Pipettes hung by their hooks swing their lower ends toward the wall. This shelf of a wall rack stops them and keeps them in line. Its datum is the back plate's front face, with x from the first pipette; the wall is 6.35 mm behind that face.

- Bodies: 21 to 23 mm thick at x = 0 and 50.8; 18 to 20 mm at x = 101.6, 152.4, 203.2 and 254.
- An upper shelf, 82.5 mm higher, holds the backs of their necks at depths 61.5 and 38 mm. Lean: 10° at most.
- The first two carry heads 110 mm long below the shelf, square to the wall, to stay 20 mm clear of it.
- At x = 304.8 an 18 mm pipette hangs free.
- Plate groove: 6.55 mm wide, 3.2 mm deep, x = −27.2 to 279.9.
- Brace: 6.35 mm thick, x = 177.8, 49 mm deep, through the full thickness.
- Push toward the wall: 15 N in all.
- See-through; wiped with 70% ethanol; 200 a year, no moulds.

The heads settle the first two notches. With the bottom at 62.5 mm, a 21 mm body has its axis 79.4 mm from the wall, and a 110 mm head clears the wall by 24 mm. The other four bottoms are at 44 mm, where bodies lean about 4°.

These notches only have to stop and centre a body, so they are plain arcs, 24.1 and 21.1 mm wide and about 15 mm deep. The front edge lies at 78.7 mm, then at 58.4 mm from the third place on. The shelf ends at x = 279.4, which leaves 16 mm beside the hanging pipette.

It is routed from 6.35 mm clear PETG, chosen over acrylic for the ethanol. A slit from the rear takes the brace with 0.1 mm a side for solvent cement, and its last 1.8 mm stays open as a drain. The front and ends are broken by 0.5 mm; the rear edge and the slit are left square for the bond.

The part in CadQuery (millimetres):

```python
"""Lower shelf."""

import cadquery as cq

IN = 25.4
SHEET = 0.25 * IN
EDGE_BREAK = 0.5  # leads tools into the mouths and spares gloves
JOINT_W = SHEET + 0.2  # cut to each lot of sheet as measured, so that thin cement draws into 0.1 a side
HOUSING_DEPTH = SHEET / 2
PITCH = 2 * IN
MULTI_X = [n * PITCH for n in range(2)]
SINGLE_X = [n * PITCH for n in range(2, 6)]
MULTI_W, SINGLE_W = 0.95 * IN, 0.83 * IN  # notches
BAY_DEPTH, BAY_MARGIN = 2.3 * IN, 0.9 * IN  # the front is set back along the single-channel places
BAY_LEFT = SINGLE_X[0] - BAY_MARGIN
TOOTH_R = 0.2 * IN
LOWER_W, LOWER_DEPTH = 12.05 * IN, 3.1 * IN
LOWER_LEFT = -1.05 * IN
LOWER_MULTI_SEAT, LOWER_SINGLE_SEAT = 62.5, 44
BRACE_X = (SINGLE_X[1] + SINGLE_X[2]) / 2
SLIT_DEPTH, SLIT_R = 2 * IN, 1.6  # the slits drain through the gap in front of the brace


def brace_slit():
    """Open to the rear edge; its round corners lie beyond the brace."""
    return (
        cq.Workplane("XY")
        .center(BRACE_X, 0)
        .rect(JOINT_W, 2 * SLIT_DEPTH)
        .extrude(SHEET)
        .edges("|Z")
        .fillet(SLIT_R)
    )


shelf = (
    cq.Workplane("XY")
    .polyline([
        (LOWER_LEFT, HOUSING_DEPTH),
        (LOWER_LEFT, -LOWER_DEPTH),
        (BAY_LEFT, -LOWER_DEPTH),
        (BAY_LEFT, -BAY_DEPTH),
        (LOWER_LEFT + LOWER_W, -BAY_DEPTH),
        (LOWER_LEFT + LOWER_W, HOUSING_DEPTH),
    ])
    .close()
    .extrude(SHEET)
)

# Local x runs towards the front of the shelf, local y along it
notch_plane = cq.Plane(origin=(0, 0, 0), xDir=(0, -1, 0), normal=(0, 0, 1))
for places, width, seat in ((MULTI_X, MULTI_W, LOWER_MULTI_SEAT), (SINGLE_X, SINGLE_W, LOWER_SINGLE_SEAT)):
    notches = (
        cq.Workplane(notch_plane)
        .pushPoints([(seat + width / 2, x) for x in places])
        .circle(width / 2)
        .extrude(SHEET)
    )
    shelf = shelf.cut(notches)

# The corners of the shelf's teeth, on its front edge and in its bay
shelf = shelf.edges("|Z and (not >Y)").fillet(TOOTH_R)

# The edges of the underside and top, but for the rear one, which stays square in its housing
shelf = shelf.faces("|Z").edges("not >Y").chamfer(EDGE_BREAK)

result = shelf.cut(brace_slit())
```
